Depths count from a stepper motor's mounting face. Outside, the shaft ends 31.75 mm in front of it and enters a coupling of 15.875 mm bore with a 3/16 inch square key, 22.2 mm long. Inside, it runs in two bearings of 17 mm bore and 12 mm width, starting at depths of 5 and 138.5 mm; the front one must locate it both ways. Between them, from 24 to 132.5 mm, sits a pack of toothed steel cores with a 22 mm bore and axially magnetised rings with a 22.2 mm bore, whose flux must not leak through the shaft. The air gap round the pack is only 0.1 mm. Loads are 15 N m, 490 N across at the middle of the projecting end, and 1,350 N along the axis either way. Make 5,000 a year.

A magnetic shaft would short-circuit the ring magnets, so I choose stainless 303, which also turns well. It is turned from bar with centre holes in both ends, and its seats are ground between those centres, so that they run true for the 0.1 mm gap.

A 24 mm collar from 17 to 24 mm deep stops the front bearing on one side and the pack on the other. In front of the bearing, a circlip groove of 16.2 mm holds it the other way; 1,350 N gives 65 MPa there. The journals are 17.01 mm for a press fit and the pack's seat is 22.03 mm for a shrink fit, with a 2 mm taper at the rear to lead it in. Undercuts 0.3 mm deep let the wheel run out at each shoulder.

The keyway is open at the tip and 25 mm long. With 13.1 mm left across it, torque, side load and thrust together give 66 MPa, against a yield above 200.

The model, in FreeCAD:

```python
"""Shaft. z = 0 lies in the mounting face and +z points to the shaft's tip, so depths are negative; the keyway looks toward +y."""

import math

import FreeCAD as App
import Part
from FreeCAD import Vector

LEAD_IN = 0.4
BEARING_ID = 17
BEARING_W = 12
JOURNAL_D = BEARING_ID + 0.01  # m5
FRONT_BEARING_AT = 5  # behind the mounting face
REAR_BEARING_AT = 138.5
CLIP_GROOVE_D = 16.2
CLIP_GROOVE_W = 1.1
ROTOR_BORE = 22
ROTOR_AT = 24  # where the pack starts, behind the mounting face
SHAFT_D = 15.87
SHAFT_OUT = 31.75
SHAFT_STEP_AT = 1.5
COLLAR_D = 24
SEAT_D = ROTOR_BORE + 0.03  # shrink fit in the cores
SEAT_TAPER, SEAT_END_D = 2, 21.4
UNDERCUT_W, UNDERCUT_DEPTH = 1.5, 0.3  # at each ground shoulder
END_CHAMFER = 0.7
CENTRE_D, CENTRE_PILOT, CENTRE_DEPTH = 4, 2, 4
KEY_W = 4.76
KEYWAY_W = KEY_W - 0.03  # grips the key
KEYWAY_LEN = 25
KEYWAY_FLOOR = 5.2  # from the axis
FRONT_SHOULDER_Z = -FRONT_BEARING_AT - BEARING_W
SHAFT_END_Z = -REAR_BEARING_AT - BEARING_W - END_CHAMFER

out, journal, collar, seat = SHAFT_D / 2, JOURNAL_D / 2, COLLAR_D / 2, SEAT_D / 2

# Centre holes for turning and grinding
centre, pilot = CENTRE_D / 2, CENTRE_PILOT / 2
sink = (centre - pilot) / math.tan(math.radians(60 / 2))

profile = [
    (0, SHAFT_OUT - CENTRE_DEPTH), (pilot, SHAFT_OUT - CENTRE_DEPTH), (pilot, SHAFT_OUT - sink), (centre, SHAFT_OUT),
    (out - END_CHAMFER, SHAFT_OUT), (out, SHAFT_OUT - END_CHAMFER), (out, -SHAFT_STEP_AT), (journal, -SHAFT_STEP_AT - 1),
    (journal, CLIP_GROOVE_W - FRONT_BEARING_AT), (CLIP_GROOVE_D / 2, CLIP_GROOVE_W - FRONT_BEARING_AT),
    (CLIP_GROOVE_D / 2, -FRONT_BEARING_AT), (journal, -FRONT_BEARING_AT),
    (journal, FRONT_SHOULDER_Z + UNDERCUT_W), (journal - UNDERCUT_DEPTH, FRONT_SHOULDER_Z + UNDERCUT_W),
    (journal - UNDERCUT_DEPTH, FRONT_SHOULDER_Z), (collar - LEAD_IN, FRONT_SHOULDER_Z),
    (collar, FRONT_SHOULDER_Z - LEAD_IN), (collar, -ROTOR_AT),
    (seat - UNDERCUT_DEPTH, -ROTOR_AT), (seat - UNDERCUT_DEPTH, -ROTOR_AT - UNDERCUT_W), (seat, -ROTOR_AT - UNDERCUT_W),
    (seat, SEAT_TAPER - REAR_BEARING_AT), (SEAT_END_D / 2, -REAR_BEARING_AT),
    (journal - UNDERCUT_DEPTH, -REAR_BEARING_AT), (journal - UNDERCUT_DEPTH, -REAR_BEARING_AT - UNDERCUT_W),
    (journal, -REAR_BEARING_AT - UNDERCUT_W),
    (journal, SHAFT_END_Z + END_CHAMFER), (journal - END_CHAMFER, SHAFT_END_Z),
    (centre, SHAFT_END_Z), (pilot, SHAFT_END_Z + sink), (pilot, SHAFT_END_Z + CENTRE_DEPTH), (0, SHAFT_END_Z + CENTRE_DEPTH),
]
points = [Vector(x, 0, z) for x, z in profile]
shaft = Part.Face(Part.makePolygon(points + points[:1])).revolve(Vector(0, 0, 0), Vector(0, 0, 1), 360)

# Keyway, round at its inner end and open at the tip
half = KEYWAY_W / 2
key_end = SHAFT_OUT - KEYWAY_LEN
key_top = SHAFT_OUT + KEYWAY_W
a = Vector(-half, KEYWAY_FLOOR, key_end + half)
b = Vector(half, KEYWAY_FLOOR, key_end + half)
c = Vector(half, KEYWAY_FLOOR, key_top)
d = Vector(-half, KEYWAY_FLOOR, key_top)
slot = Part.Wire([
    Part.Arc(a, Vector(0, KEYWAY_FLOOR, key_end), b).toShape(),
    Part.LineSegment(b, c).toShape(),
    Part.LineSegment(c, d).toShape(),
    Part.LineSegment(d, a).toShape(),
])
keyway = Part.Face(slot).extrude(Vector(0, KEY_W, 0))

result = shaft.cut(keyway)
Part.show(result)
```
